- Turns a crank's rotation into the swing of a toy's hind leg, and carries that leg. The same piece should serve left and right.
- Datum: hip axle and the toy's mid-plane; distances are outward from the mid-plane.
- Axle: ends at about 25 mm. It is 4.0 mm thick on the right and 3.75 mm on the left. Right lever and axle must hold together during assembly.
- Crank: centre 15 mm from the axle, throw 5 mm, acetal pin 5.3 mm, reaching 23.6 mm. A link runs on the same pin up to 19.7 mm.
- Gearbox face at 15.5 mm.
- Chassis wall from 24.2 to 26 mm, with a 10.3 mm hole round the axle.
- The leg sits on the lever from 27 to 35 mm, held by a 2.3 mm screw along the axis.
- Load: 2.1 N m from the leg, also at the end of the swing. One swing a second, greased.
- 200,000 a year.

A sliding pin and a turning hub in one greased piece call for acetal, injection moulded.

The pin comes as near as 10 mm to the axle and as far as 20 mm, so the slot gives it 0.3 mm more at each end. It is 5.55 mm wide. At the end of the swing the pin stands 14.1 mm out and carries 2.1 N m / 14.1 mm = 150 N. The round pin meets the slot's flat side along a line, 3.5 mm long on this arm, so it bears 150 / 3.5 = 43 N/mm. For acetal on acetal (2.8 GPa, Poisson's ratio 0.35) Hertz gives a peak of about 90 MPa on a band 0.6 mm wide. Acetal that yields at 65 MPa in tension starts to yield under such a line at about 1.67 × 65 = 108 MPa. That margin is thin, and the draft of pin and slot puts more of the load on the slot's inner edge. Load the first mouldings to 2.1 N m at the end of the swing and look for a dent there. The arm widens from 11.6 mm at the hub to 17 mm at the tip, to leave solid cheeks beside the slot.

The hub passes through the chassis wall as a 10 mm journal, so the wall helps to carry the leg. It ends in a key with two flats 7 mm apart and 8 mm long, cored for the screw.

The axle bore is 3.92 mm. The 4.0 mm end presses in, and the 3.75 mm end stays free, so one mould makes both sides.

The part in build123d (millimetres):

```python
"""Hip lever."""

import math
from build123d import *

WALL = 1.8
DRAFT = 1
PLAY = 0.1
GAP = 0.3
LEAD_IN = 0.4
PILOT_D = 1.8
WELL_Z = 26
LEG_HUB_D = 14.6
THROW = 5
HIP_ARM = 15
AXLE_D = 4
AXLE = 50
AXLE_PRESS = 0.08
BOX_HALF = 15.5
CRANK_Z = BOX_HALF + GAP
PLATE_T = 2.5
CRANK_PIN_D = 5.4
LINK_Z = CRANK_Z + PLATE_T + 0.2
LINK_T = 1.2
HIP_LEVER_Z = LINK_Z + LINK_T + GAP
HIP_LEVER_T = 3.5
HIP_LEVER_W = (11.6, 17)
HUB_D, COLLAR_D, HUB_NECK_D, KEY_FLATS, KEY_FROM, KEY_TO, RUNNING = 9, 11.4, 10, 7, 27, 35, 0.25


def widened(outline, by, mitred=False):
    """A closed outline moved outward all round."""
    points, moved = [Vector(p) for p in outline], []
    sense = math.copysign(90, sum(a.cross(b).Z for a, b in zip(points[1:] + points[:1], points)))
    for a, p, b in zip(points[-1:] + points, points, points[1:] + points[:1]):
        way = ((b - p).normalized() + (p - a).normalized()) / 2
        moved.append(p + way.rotate(Axis.Z, sense) * by / way.length ** (2 if mitred else 1))
    return moved


def loss(height, draft=DRAFT):
    return abs(height) * math.tan(math.radians(draft))


def slab(corners, z0, z1, grow=0, radius=0, draft=DRAFT / 2):
    """A polygon with round corners from z0, where it is larger by grow, narrowing by its draft to z1."""
    face = Face(Wire.make_polygon([p + Vector(0, 0, z0) for p in widened(corners, grow, True)]))
    face = face.fillet_2d(radius, face.vertices()) if radius else face
    way = Vector(0, 0, z1 - z0)
    return Solid.extrude_taper(face if face.normal_at().dot(way) > 0 else -face, way, draft) if draft else Solid.extrude(face, way)


def oblong(x0, x1, y0, y1):
    return [(x0, y0), (x1, y0), (x1, y1), (x0, y1)]


def centred(width, height, x=0, y=0):
    return oblong(x - width / 2, x + width / 2, y - height / 2, y + height / 2)


def post(at, root, tip, d, draft=DRAFT / 2):
    """A boss or a cored hole along Z that has the diameter d at its tip."""
    plane = Plane((*tuple(at)[:2], root), (1, 0, 0), (0, 0, tip - root))
    return Solid.make_cone(d / 2 + loss(tip - root, draft), d / 2, abs(tip - root), plane) if draft else Solid.make_cylinder(d / 2, abs(tip - root), plane)


def bore(at, z0, z1, d):
    return post(at, z0, z1, d, 0)


def countersink(at, mouth, way, d, size=LEAD_IN):
    """The lead-in of a hole that runs that way from its mouth."""
    return post(at, mouth, mouth + way * size, d, 45)


def key(z0, z1, grow=0):
    """The double flat on a lever's hub; its flats lie along the lever."""
    return post((0, 0), z0, z1, HUB_NECK_D + 2 * grow - 2 * loss(z1 - KEY_FROM, DRAFT / 2)).intersect(slab(centred(LEG_HUB_D, KEY_FLATS), z0, z1, grow)).solids()[0]


def lever_arm(length, widths):
    """Two round ends and their tangents."""
    root, tip = (width / 2 for width in widths)
    flank = Vector(0, 1).rotate(Axis.Z, -math.degrees(math.asin((root - tip) / length)))
    (x0, y0, _), (x1, y1, _) = flank * root, flank * tip + Vector(length, 0)
    with BuildSketch() as arm:
        with BuildLine():
            ThreePointArc((x0, y0), (-root, 0), (x0, -y0))
            Line((x0, -y0), (x1, -y1))
            ThreePointArc((x1, -y1), (length + tip, 0), (x1, y1))
            Line((x1, y1), (x0, y0))
        make_face()
    return arm.sketch


def lever_hub(waist):
    """A lever's hub, widest at the arm: it runs on the axle and in the chassis wall, and ends in the leg's key."""
    collar = WELL_Z - WALL - GAP
    with BuildPart() as hub:
        add([post((0, 0), waist, end, d - 2 * loss(end - waist, DRAFT / 2)) for end, d in ((CRANK_Z, HUB_D), (collar, COLLAR_D)) if end != waist])
        add([post((0, 0), collar, KEY_FROM, HUB_NECK_D + 0.05), key(KEY_FROM, KEY_TO)])
        add(post((0, 0), 0, KEY_TO, HUB_NECK_D - 1, 30), mode=Mode.INTERSECT)
    return hub.part


def lever_bores():
    d, seat = AXLE_D - AXLE_PRESS, AXLE / 2 - 5
    return [post((0, 0), CRANK_Z - 1, seat, d), bore((0, 0), seat, AXLE / 2, d), countersink((0, 0), CRANK_Z, 1, d), post((0, 0), KEY_TO, AXLE / 2, PILOT_D - PLAY)]


end = HIP_ARM + THROW + GAP
with BuildPart() as lever:
    with BuildSketch(Plane.XY.offset(HIP_LEVER_Z)):
        add(lever_arm(end, HIP_LEVER_W))
        SlotCenterPoint((HIP_ARM, 0), (end, 0), CRANK_PIN_D + RUNNING - PLAY, mode=Mode.SUBTRACT)
    extrude(amount=HIP_LEVER_T, taper=DRAFT / 2)
    add(lever_hub(HIP_LEVER_Z))
    add(lever_bores(), mode=Mode.SUBTRACT)

result = lever.part
```
